The bottom of a vertical lift cylinder has to be closed. Datum: the barrel's lower end face, z up into the bore; mm.

- Barrel: 160 bore, 208 outside, with twelve M12 threads on a 184 circle, 26 deep.
- Oil: 160 bar from the pump. Oil shut in under the piston can reach 210 bar, where the load-holding valve relieves.
- Piston: when lowered it rests on this part at z 22, with up to 340 kN: 265 kN of load, and 75 kN from the 160 bar above the piston that drives it down. Its foot is a ring from 126 to 157 diameter.
- Oil must get under the resting piston, so that it starts to rise.
- The closed cylinder is lowered through a 222 hole.
- The seal must survive pressure cycles; it is renewed at overhaul.
- 120 a year.

Oil at 210 bar pushes on the 160 bore with 422 kN, or 35 kN for each of the twelve M12 screws. The base is turned from C45 bar: a flange 206 across and 25 thick, which passes the 222 hole, and a spigot that fills the bore up to z 22.

The middle is 44 thick. Taken as a disc supported at the screws, it bends with at most 1.24 x 21 x 92² / 44² = 114 MPa.

The spigot's top is hollowed by 3 inside 150 diameter. The piston therefore rests only on a narrow rim, and oil reaches most of its underside. The full 340 kN on that contact, about 1,790 mm², gives 190 MPa, which C45 bears.

The O-ring groove is in the spigot's side. It is 6.2 wide, which leaves room for a back-up ring that keeps the O-ring from being pressed into the gap.

CAD program (CadQuery, mm):

```python
"""Barrel base."""

import cadquery as cq

CYLINDER_BORE = 160
BARREL_D = 208
O_DEPTH = 2.8
O_WIDTH = 4.8
BACKUP_T = 1.4  # ISO 3601-2 groove: an ISO 3601-4 back-up ring lies under the O-ring, on the side away from the oil
SPIGOT_R = CYLINDER_BORE / 2 - 0.04
BASE_T, BASE_SPIGOT_L, BASE_SEAL_Z, BASE_RIM_R = 25, 22, 11, 75  # the piston rests on a narrow rim, so that oil gets under it
BASE_GROOVE_Z = (BASE_SEAL_Z - BACKUP_T, BASE_SEAL_Z + O_WIDTH)
BASE_R = BARREL_D / 2 - 1
BASE = [
    (0, -BASE_T),
    (BASE_R - 1, -BASE_T),
    (BASE_R, -BASE_T + 1),
    (BASE_R, -0.5),
    (BASE_R - 0.5, 0),
    (SPIGOT_R, 0),
    (SPIGOT_R, BASE_GROOVE_Z[0]),
    (SPIGOT_R - O_DEPTH, BASE_GROOVE_Z[0]),
    (SPIGOT_R - O_DEPTH, BASE_GROOVE_Z[1]),
    (SPIGOT_R, BASE_GROOVE_Z[1]),
    (SPIGOT_R, BASE_SPIGOT_L - 1),
    (SPIGOT_R - 1, BASE_SPIGOT_L),
    (BASE_RIM_R, BASE_SPIGOT_L),
    (BASE_RIM_R, BASE_SPIGOT_L - 3),
    (0, BASE_SPIGOT_L - 3),
]
SCREW_CLEARANCE_D = 13.5  # M12

result = (
    cq.Workplane("XZ")
    .polyline(BASE)
    .close()
    .revolve(360, (0, 0, 0), (0, 1, 0))
    .faces("<Z")
    .workplane(origin=(0, 0, -BASE_T))
    .polarArray(184 / 2, 0, 360, 12)
    .hole(SCREW_CLEARANCE_D)
)
```
